The battery of a small quadcopter goes in from behind. This door closes the tail and the belly under the cell, and is worked by hand before every charge.

Datum: craft's middle, x forward, heights from the ground, in mm.
- Hinge: axis at x = -21, height 35.3, in slots 2.0 wide, lying 11.1 to 13.6 off the middle on both sides. The slots are open upward; the battery tray, fitted after the door, keeps the pegs down.
- Belly opening: 22.2 wide, from x = -19.7 to the tail. The belly is level at 35.3 back to x = -36, then rises to 43 at x = -45.
- Tail: the shell ends open at x = -45. Its outside there is 32.4 wide, heights 43.5 to 67.5, and its wall 0.7 thick.
- Catches: forward faces at x = -38.6, inner edges 13.3 off the middle, above height 56.
- Cell: 10.5 g, 20 wide, underside at 37.3, rear at x = -36.5. A hard landing throws it back with about 1 N.
- Frost; 100,000 a year.

One PP moulding serves as belly strip, tail cap, hinge and latches, because PP bends repeatedly without cracking. For frost it must be an impact copolymer, as plain homopolymer turns brittle near 0 °C and the latches could snap.

The hinge is a pair of 1.8 mm pegs on a 2.2 mm knuckle. The strip is 0.8 mm thick and follows the belly's bend.

An upright stop, 13.5 mm wide, stands 0.1 mm behind the cell. It takes the push at most 5 mm above the hinge, while the latches hold 24 mm above it. So 1 N from the cell becomes about 1 × 5/24 = 0.2 N at the latches. Two low rails carry the cell's rear.

Each latch is 1.05 mm thick and about 7.2 mm long to its barb, which overlaps the catch by 0.6 mm. Passing it strains the root by 1.5 × 1.05 × 0.6 / 7.2² = 1.8%. The holding flank slopes at 55°, so a firm pull opens the door. The latches stand outside the strip's width, where the mould can reach under them, on gussets that widen downward.

CAD program (CadQuery, mm):

```python
"""Battery door. The tail cap and the strip of belly under the cell, hinged at its front."""

import math
import cadquery as cq


def both_sides(points):
    return [(x, side * y) for x, y in points for side in (1, -1)]


SEAM = 55
WALL = 0.7
DRAFT, PIN_DRAFT, SHUT_DRAFT = 1, 0.7, 3
NOSE = 50
TAIL = -45
CANOPY = [(TAIL, 16.2, 12.5, 2.5), (-36, 18, 14.4, 2.5), (-22, 20.1, 17, 2.5), (-6, 21.1, 18.7, 2.5), (9, 21.2, 17.7, 2.45), (22, 20.8, 15.2, 2.4), (33, 19.6, 12.1, 2.5), (42, 17.3, 8.8, 2.75), (NOSE, 13.2, 5, 3)]
BELLY = [(x, half, deep, n) for (x, half, _, _), deep, n in zip(CANOPY, (11.5, 15, 17.5, 18.3, 18.4, 18.4, 18.2, 17.6, 16.2), (3.2, 3.2, 3.2, 3.2, 3.2, 3.3, 3.4, 3.5, 3.6))]
BAY_FLOOR = 35.3
BAY_KNEE = -36
BAY_TAIL_Z = 43
CELL = (38, 20, 7.5)
CELL_X = -17.5
CELL_Z = 37.3
RAIL_Y = 6
HINGE = (-21, BAY_FLOOR)
KNUCKLE_D = 2.2
PEG_D = 1.8
PEG_END = 13.3
DOOR_HALF = 10.9
DOOR_T = 0.8
DOOR_CAP_T = 0.75
LATCH_Z = 59.5
LATCH_Y = 13.2
LATCH_H = 4
LATCH_T = 1.05
CATCH_X = -38.6
BARB = 0.7
BARB_ANGLE = 55
TAN = math.tan(math.radians(DRAFT))


def steps(first, last, count):
    return [first + (last - first) * k / count for k in range(count + 1)]


def quadrant(half, high, n, count):
    """Evenly spaced points and normals of a quarter superellipse that leaves its base with draft, from the side to the crown."""
    fine = [((half - 2 * TAN * high * math.sin(t) ** (2 / n)) * abs(math.cos(t)) ** (2 / n), high * math.sin(t) ** (2 / n)) for t in steps(0, math.pi / 2, 600)]
    run = [0]
    for a, b in zip(fine, fine[1:]):
        run.append(run[-1] + math.dist(a, b))
    out = [(cq.Vector(half, 0), cq.Vector(1, 2 * TAN).normalized())]
    for s in steps(0, run[-1], count)[1:-1]:
        i = sum(r <= s for r in run) - 1
        a, b = cq.Vector(*fine[i]), cq.Vector(*fine[i + 1])
        out.append((a + (b - a) * ((s - run[i]) / (run[i + 1] - run[i])), cq.Vector(b.y - a.y, a.x - b.x).normalized()))
    return [*out, (cq.Vector(0, high), cq.Vector(0, 1))]


def drafted(x, z0, z1, length, width):
    """A block along Z at x, length by width at z1 and growing toward z0 by the draft."""
    more = (z1 - z0) * math.tan(math.radians(PIN_DRAFT))
    return (
        cq.Workplane("XY", origin=(x, 0, z0))
        .rect(length + 2 * more, width + 2 * more)
        .workplane(offset=z1 - z0)
        .rect(length, width)
        .loft(ruled=True)
    )


def tail_outline(inset):
    """The section of the fuselage at the tail, set in and lying 3 behind it."""
    halves = []
    for rows, side in ((CANOPY, 1), (BELLY, -1)):
        half = [p - n * inset for p, n in quadrant(*rows[0][1:], 9)]
        half[0] = cq.Vector(rows[0][1] - inset, 0)
        halves.append(cq.Edge.makeSpline([cq.Vector(TAIL - 3, way * p.x, SEAM + side * p.y) for way, ps in ((1, half), (-1, half[-2::-1])) for p in ps]))
    return cq.Wire.assembleEdges(halves)


DOOR_LINE = [(HINGE[0], BAY_FLOOR), (BAY_KNEE, BAY_FLOOR), (TAIL - 1.3, BAY_TAIL_Z + 0.7)]

(x0, z0), (x1, z1), (x2, z2) = DOOR_LINE
cap = cq.Workplane(obj=cq.Solid.extrudeLinear(tail_outline(0.15), [], cq.Vector(4, 0, 0)))
door = cap.intersect(drafted(TAIL - 0.8, BAY_TAIL_Z - 1, 68, DOOR_CAP_T, 40))

strip = (
    cq.Workplane("XZ")
    .polyline([(x0, z0), (x0, z0 + DOOR_T), (x1 + 0.3, z1 + DOOR_T), (x2 + 1.3, z2), (x2 + 1.25, z2 + 1.6), (x2 + 0.3, z2 + 1.6), (x2 - 1.3, z2 + 1), (x2 - 1.3, z2 + 0.1), (x2, z2), (x1, z1)])
    .close()
    .extrude(DOOR_HALF, both=True)
)
knuckle = cq.Workplane("XZ").moveTo(*HINGE).circle(KNUCKLE_D / 2).extrude(DOOR_HALF, both=True)
pegs = cq.Workplane("XZ").moveTo(*HINGE).circle(PEG_D / 2).extrude(PEG_END, both=True)
door = door.union(strip).union(knuckle).union(pegs)

# Two rails and an upright stop. The cell pushes squarely on this, close to the hinge, and can't wedge the door open
stop = CELL_X - CELL[0] / 2 - 0.1
rail_z = z0 + DOOR_T - 0.1
rails = (
    cq.Workplane("XY", origin=(0, 0, rail_z))
    .pushPoints(both_sides([((stop + x0 - 2.4) / 2, RAIL_Y)]))
    .rect(x0 - 2 - stop, WALL)
    .extrude(CELL_Z - 0.05 - rail_z)
)
door = door.union(rails)
door = door.union(drafted(stop - DOOR_T / 2, z0 + 1.35, CELL_Z + 3, DOOR_T, 2 * RAIL_Y + 1.5))

# Two latches, steep on the side that holds, each on a gusset that widens downward; they stand outside the strip, so that the mould can reach under them
foot = LATCH_Z - LATCH_H / 2
low = BAY_TAIL_Z + 4
latch = [(TAIL - 0.8, -LATCH_T), (CATCH_X + 2.5, -LATCH_T), (CATCH_X + 2.5, -0.2), (CATCH_X + BARB + 0.25, BARB), (CATCH_X + BARB / math.tan(math.radians(BARB_ANGLE)) - 0.02, BARB), (CATCH_X - 0.02, 0), (TAIL - 0.8, 0)]
for side in (1, -1):
    hook = (
        cq.Workplane("XY", origin=(0, 0, foot))
        .polyline([(x, side * (LATCH_Y + y)) for x, y in latch[::side]])
        .close()
        .extrude(LATCH_H, taper=PIN_DRAFT)
    )
    gusset = (
        cq.Workplane("XY", origin=(TAIL - 0.8, side * (LATCH_Y - LATCH_T / 2), low))
        .moveTo(0.3, 0)
        .rect(0.6, LATCH_T + 2 * (foot - low) * math.tan(math.radians(SHUT_DRAFT)))
        .workplane(offset=foot - low)
        .moveTo(0.4, 0)
        .rect(0.8, LATCH_T)
        .loft(ruled=True)
    )
    door = door.union(hook).union(gusset)

result = door
```
